Each ear of the robot's head houses a speaker, and this piece is the ear. It should look like a red headphone and let the sound out sideways.

Take the ear's axis as z, outward, with z 0 at the rim; −x is toward the face. The head has flat pads 0.2 mm behind the rim, above and below the axis, on which the piece is cemented. They cover distances of 10 to 20 mm below and 17 to 35 mm above it. The head parts in a front and a rear half at the ear's axis. Cement the ear to the front half's pads only, on the −x side: the rear half must still come off, and its pads just back the rim. The head's opening will be cut to your outline with a 0.15 mm seam.

The speaker is 28 mm across and 5 deep, weighs 5.5 g, and has a rim 1.1 mm thick. It is cemented in from the inside, facing outward, before the ear goes on.

Stay within z 24. One shape must serve both ears, so keep top and bottom alike. A sideways fall can land on it. Quantity: 10,000 a year.

I make it a cup in red ABS, injection moulded, with the colour in the plastic so that no paint can chip off in a fall. It is 44 mm across at the rim, so that it reaches both pads, and 20 mm high, with 2 mm side walls and rounded steps at the outer end. The skirt is round behind and squares off toward the face. Top and bottom match, so one mould makes both ears.

The speaker rests on a ledge at z 15. A collar with 0.1 mm of play centres it while the cement sets. That leaves about 2 mm of air between its face and the end wall.

Sound leaves through twelve holes of 1.2 mm. They sit at the bottom of a ring groove 1.6 mm deep, where they hardly show and the wall is only 1.5 mm thick. Outside the groove the end wall is up to 3.2 mm thick, and about 3.7 mm where the ledge joins it, so a faint ring may sink in round the outer end; a fine matt texture in the mould helps to hide it. Groove, holes and ledge all lie along the axis, so the mould needs no slides.

CAD program (CadQuery, mm):

```python
"""Ear cap."""

import math
import cadquery as cq

WALL = 2
FIT = 0.1  # between pieces that locate each other
EAR_PROFILE = [(22.2, -2), (21.3, 10), (21.1, 12.5, 3), (18, 17.5, 2), (14, 20, 1.5)]  # radius, height
EAR_FULLNESS = 2.2  # the skirt squares off toward the face
SPEAKER_D, SPEAKER_SEAT = 28, 15


def corners(points):
    """Each corner of a closed outline with the way back, the way on and its radius."""
    flat = [cq.Vector(p[0], p[1]) for p in points]
    return [(here, flat[k - 1] - here, flat[(k + 1) % len(flat)] - here, points[k][2] if len(points[k]) > 2 else 0) for k, here in enumerate(flat)]


def inset(points, by):
    """The outline moved inward; outward if by is negative."""
    every = corners(points)
    hand = math.copysign(1, sum(here.cross(on).z for here, _, on, _ in every))
    moved = []
    for here, back, on, r in every:
        first = cq.Vector(back.y, -back.x).normalized() * hand
        second = cq.Vector(-on.y, on.x).normalized() * hand
        there = here + (first + second) * (by / (1 + first.dot(second)))
        moved.append((there.x, there.y, r and max(r - by * math.copysign(1, on.cross(back).z * hand), 0.25)))
    return moved


def turned(profile):
    """A solid of revolution about z from (radius, height) or (radius, height, corner radius) corners."""
    every = corners(profile)
    wanted = [r / math.tan(back.getAngle(on) / 2) for _, back, on, r in every]
    room = [min(1, (on.Length - 0.2) / max(wanted[k] + wanted[(k + 1) % len(every)], 0.01)) for k, (_, _, on, _) in enumerate(every)]
    runs = []
    for k, (here, back, on, r) in enumerate(every):
        share, half = min(room[k - 1], room[k]), back.getAngle(on) / 2
        back, on = back.normalized(), on.normalized()
        run = [here]
        if r:
            run = [
                here + back * (wanted[k] * share),
                here + (back + on).normalized() * (r * share * (1 / math.sin(half) - 1)),
                here + on * (wanted[k] * share),
            ]
        runs.append([(p.x, p.y) for p in run])
    section = cq.Workplane("XZ").moveTo(*runs[-1][-1])
    for run in runs:
        section = section.lineTo(*run[0])
        if len(run) > 1:
            section = section.threePointArc(run[1], run[2])
    return section.close().revolve(360, (0, 0, 0), (0, 1, 0))


def conic(start, corner, end, weight, steps=120):
    """A curve from start to end, drawn toward the corner by the weight."""
    start, corner, end = cq.Vector(*start), cq.Vector(*corner), cq.Vector(*end)
    params = [k / steps for k in range(steps + 1)]
    points = []
    for t in params:
        a, b, c = (1 - t) ** 2, 2 * weight * t * (1 - t), t ** 2
        points.append((start * a + corner * b + end * c) * (1 / (a + b + c)))
    tangents = [(corner - start) * (2 * weight), (end - corner) * (2 * weight)]
    return cq.Edge.makeSpline(points, tangents=tangents, parameters=params, scale=False)


def ear_rim(r, level, fullness=math.sqrt(0.5)):
    """Round behind, and in front as full as asked."""
    back = [cq.Edge.makeCircle(r, cq.Vector(0, 0, level), cq.Vector(0, 0, 1), turn, turn + 90) for turn in (-90, 0)]
    front = [
        conic((0, r, level), (-r, r, level), (-r, 0, level), fullness),
        conic((-r, 0, level), (-r, -r, level), (0, -r, level), fullness),
    ]
    return cq.Wire.assembleEdges(back + front)


def ear_body(by=0):
    """The ear's outside, or moved inward by so much."""
    (base, low), (waist, level) = EAR_PROFILE[:2]
    dome = inset([(-5, low), *EAR_PROFILE, (-5, EAR_PROFILE[-1][1])], by)[3:-1]
    skirt = cq.Solid.makeLoft([ear_rim(base - by, low, EAR_FULLNESS), ear_rim(waist - by, level)], True)
    return cq.Workplane(obj=skirt).union(turned([(0, level), (waist - by, level), *dome, (0, dome[-1][1])]))


top = EAR_PROFILE[-1][1]
ear = (
    ear_body()
    .cut(ear_body(WALL))
    .cut(cq.Workplane("XY", origin=(0, 0, -8)).box(60, 60, 8, centered=(True, True, False)))
)

# speaker seat
ear = ear.union(turned([
    (SPEAKER_D / 2 - 1.6, SPEAKER_SEAT), (SPEAKER_D / 2 + FIT, SPEAKER_SEAT),
    (SPEAKER_D / 2 + 0.15, SPEAKER_SEAT - 1.5), (SPEAKER_D / 2 + 1.2, SPEAKER_SEAT - 1.5),
    (SPEAKER_D / 2 + 1.3, top - 1.6), (11.5, top - 1), (0, top - 1), (0, top - 2.8), (SPEAKER_D / 2 - 1.7, top - 3.2),
]))
ear = ear.cut(turned([(0, top + 1), (0, top - 0.2), (5, top - 0.5, 20), (9, top - 1.6), (10, top - 1.6), (10.8, top + 1)]))

# sound holes in the groove
ear = ear.cut(cq.Workplane("XY", origin=(0, 0, top - 4)).polarArray(9.3, 0, 360, 12).circle(1.2 / 2).extrude(4))

result = ear
```
